- Upper half of the frame that keeps a toy submarine's two stern propellers off walls. A lower half meets it at z = 0, with 1.2 mm pegs at x = 106.8 and 118.3, y = 0.
- Datum: boat's nose; x aft, y across, z up from the shafts' plane.
- ABS tail cones at y = ±9.2, radius 3.35 at x = 105.3 and 2.5 at x = 108.5; further forward, y = ±8.3 and radius 5.45 at x = 98.9. From x = 98.6 to 106.7 they carry beads 0.5 high, which leave a way free within 1.6 of z = 0. Behind each cone a seal's cap, radius 2.4, reaches x = 109.6.
- A slot in the tail, 4.5 wide and 1.1 high above z = 0, runs aft from x = 97.6 to the tail's end face between the cones, at x = 100.8.
- Propellers: 11.2 across, centred on y = ±9.2, hubs from x = 110.3 to 115.6.
- A driver must reach a rudder screw, head 2.7, at x = 103.5, y = 0. The head's top is 1.27 below z = 0, and the frame slides on over it from aft.
- Room: 42 wide, back to x = 135.
- Load: 20 N on the whole frame.
- Number: 100,000 a year.

A closed ring round each propeller would need slides in the mould. Half a ring draws straight up, so this piece is a flat plate with two half rings, moulded in ABS between two plates and cemented to tail and lower half.

The plate is 1.5 mm thick and 40.2 mm wide at the stern. Windows from x = 108.6 to 116.6 leave 1.0 mm behind each hub. The rings are 13.7 mm inside, which leaves 1.25 mm round the blades. They widen by 3 degrees a side toward their feet, so that the mould shuts on slopes.

A tongue, 1.05 mm thick, enters the tail's slot, and notches follow the cones. A 3 mm hole lets the driver through. On each side two grooves, 0.45 mm deep, part three treads, and a low block stands on the corner. Treads raised above the plate would strike the cones' beads.

Strength sets the plate's thickness and the width of the strip beside each window. With halves of 1.05 mm the frame would be only 2.1 mm thick, and 20 N on the aft bar would bring the middle web to about its yield. A corner would be weaker still: on a strip 1.1 mm wide, half the load, 8 mm behind its narrowest place, puts 10 × 8 / (1.1 × 2.1² / 6) = 99 MPa, where ABS yields at about 40.

So each half is 1.5 mm thick, which passes 0.1 mm inside the beads' free way, and the strips are 4 mm wide. The sides slope out to their full width by the windows' front. One strip then bears all 20 N at 20 × 8 / (4 × 3² / 6) = 27 MPa, and the 4.6 mm middle web at 23 MPa.

These sums need a lower half to match, which is asked of its designer: 1.5 mm thick, with the same outline and a tongue of 1.05 mm. There the tongue's 1.05 mm must run on, as wide as the tongue, to x = 106, or the plate strikes the rudder screw's head as it slides on.

The model, in CadQuery:

```python
"""Upper guard."""

import math
import cadquery as cq

SIDES = (-1, 1)  # port, starboard
LENGTH = 120
LEAD_IN = 0.3
GLUE_GAP = 0.05
CAP_H = 1.1
SHAFT_Y, POD_START, POD_END = 9.2, 70, 108.5
POD_SECTIONS = ((0, 0, 17.15), (0.1, -0.15, 16.55), (0.3, -0.3, 15.85), (0.65, -0.5, 15.05), (1.15, -0.75, 14.1), (1.9, -1, 12.95), (3.1, -1.05, 11.4),
                (5, -0.75, 9.25), (6.9, -0.35, 7.1), (8.3, -0.1, 5.45), (9, 0, 4.3), (SHAFT_Y, 0, 3.35), (SHAFT_Y, 0, 2.5))  # y, z, radius, at even steps
POD_STEP = (POD_END - POD_START) / (len(POD_SECTIONS) - 1)
TONGUE_X, TONGUE_END, TONGUE_HALF, TONGUE_T = 97.6, 100.8, 2.2, 1.05
GUARD_T, GUARD_TIP, GUARD_CORNER_Y = 1.5, (94.8, 15.3), 20.1  # leaves strips 4 wide beside the windows
WINDOW_FRONT, WINDOW_BACK, WINDOW_R = 108.6, 116.6, 3.2
RING_X, RING_R, RING_T, RING_W, RING_EDGE_R = 111.8, 8, 1.15, 1.1, 0.4
RING_LEAN = 3  # degrees: each half ring widens toward its feet, where the mould's halves shut on each other
BLOCK_X, BLOCK_Y, BLOCK, BLOCK_TOP, BLOCK_RAMP = 118, 18.1, (3.5, 3), 2.2, 0.5
GUARD_GROOVES = ((97.6, 98.9), (100.6, 101.9))  # from x, to x: between the treads across the top of each stern plane
GUARD_EDGE_R = 0.35
GUARD_PEGS, PEG_D, DRIVER_HOLE_D = (106.8, 118.3), 1.2, 3
HUB_GAP = 0.7  # to the cap, and 1 to the guard: more than the drive's lengths and the motor's end float can add up to
PROP_X = POD_END + CAP_H + HUB_GAP
RUDDER_X = 103.5


def mirrored(half):
    """A whole outline from its starboard half."""
    return [*half, *((x, -y) for x, y in reversed(half))]


def ring_slice(inner, outer):
    """Half of a ring round the starboard shaft, between the guard ring's two leaning faces."""
    lean = math.tan(math.radians(RING_LEAN))
    foot = RING_W + 2 * RING_R * lean
    height = RING_R + 1
    top = foot - 2 * height * lean
    wedge = (
        cq.Workplane("XZ", origin=(RING_X, SHAFT_Y + height, 0))
        .polyline([(-foot / 2, 0), (foot / 2, 0), (top / 2, height), (-top / 2, height)])
        .close()
        .extrude(2 * height)
    )
    ring = cq.Workplane("YZ", origin=(RING_X - foot, SHAFT_Y, 0)).circle(outer).circle(inner).extrude(2 * foot)
    return wedge.intersect(ring)


def guard_plate():
    """The stern frame's plate: a tongue for the tail, a notch for each pod and a window for each propeller."""
    pod = [(POD_START + k * POD_STEP, y, r + GLUE_GAP) for k, (y, _, r) in enumerate(POD_SECTIONS)][-6:]
    pod.append((PROP_X, *pod[-1][1:]))  # on past the seal's cap
    notch = (
        cq.Workplane("XY")
        .polyline([*((x, y + r) for x, y, r in pod), *((x, y - r) for x, y, r in pod[:1:-1]), (pod[0][0], SHAFT_Y)])
        .close()
        .extrude(GUARD_T)
    )
    window = (
        cq.Workplane("XY", origin=((WINDOW_FRONT + WINDOW_BACK) / 2, SHAFT_Y, 0))
        .rect(WINDOW_BACK - WINDOW_FRONT, 2 * (RING_R - RING_T) + 0.1)
        .extrude(GUARD_T)
        .edges("|Z")
        .fillet(WINDOW_R)
    )
    plate = (
        cq.Workplane("XY")
        .polyline(mirrored([(TONGUE_X, TONGUE_HALF - LEAD_IN), (TONGUE_X + LEAD_IN, TONGUE_HALF), (TONGUE_END, TONGUE_HALF), (TONGUE_END, SHAFT_Y),
                            (GUARD_TIP[0], SHAFT_Y), GUARD_TIP, (WINDOW_FRONT, GUARD_CORNER_Y), (LENGTH, GUARD_CORNER_Y)]))
        .close()
        .extrude(GUARD_T)
    )
    for opening in (notch, window):
        plate = plate.cut(opening).cut(opening.mirror("XZ"))
    return plate.moveTo(RUDDER_X, 0).circle(DRIVER_HOLE_D / 2).cutThruAll()  # lets the rudder's screw out


def guard_half():
    """The upper half of the stern frame, from the seam at z = 0 up: plate and two half rings. It is cemented to the other half and along the pods, and touches neither shaft."""
    rings = ring_slice(RING_R - RING_T, RING_R).edges("%ELLIPSE").fillet(RING_EDGE_R).mirror("XZ", union=True)
    plate = guard_plate().edges(">Z").filter(lambda edge: edge.Length() > 10).fillet(GUARD_EDGE_R)  # the sides and the aft edge
    return plate.union(rings)


def guard_sinks():
    """What is cut down to the tongue's thickness: the tongue itself, and the grooves between the treads of both stern planes."""
    length = TONGUE_END - TONGUE_X + LEAD_IN
    sinks = (
        cq.Workplane("XY", origin=(0, 0, TONGUE_T))
        .moveTo(TONGUE_END - length / 2, 0)
        .rect(length, 2 * (TONGUE_HALF + LEAD_IN))
    )
    for front, back in GUARD_GROOVES:
        sinks = (
            sinks.pushPoints([((front + back) / 2, side * GUARD_CORNER_Y) for side in SIDES])
            .rect(back - front, 2 * (GUARD_CORNER_Y - SHAFT_Y))
        )
    return sinks.extrude(GUARD_T)


# on the aft corners, with sloping fronts
block_sections = [
    cq.Sketch()
    .rect(BLOCK[0] - ramp - lean, BLOCK[1] - lean)
    .vertices()
    .fillet(LEAD_IN)
    .reset()
    .moved(cq.Location(cq.Vector(BLOCK_X + ramp / 2, BLOCK_Y, z)))
    for z, ramp, lean in ((GUARD_T / 2, 0, 0), (BLOCK_TOP, BLOCK_RAMP, 0.2))
]
blocks = cq.Workplane("XY").placeSketch(*block_sections).loft(ruled=True).mirror("XZ", union=True)

pegs = (
    cq.Workplane("XY")
    .pushPoints([(x, 0) for x in GUARD_PEGS])
    .circle(PEG_D / 2 + GLUE_GAP)
    .extrude(GUARD_T)
)

result = guard_half().cut(guard_sinks()).union(blocks).cut(pegs)
```
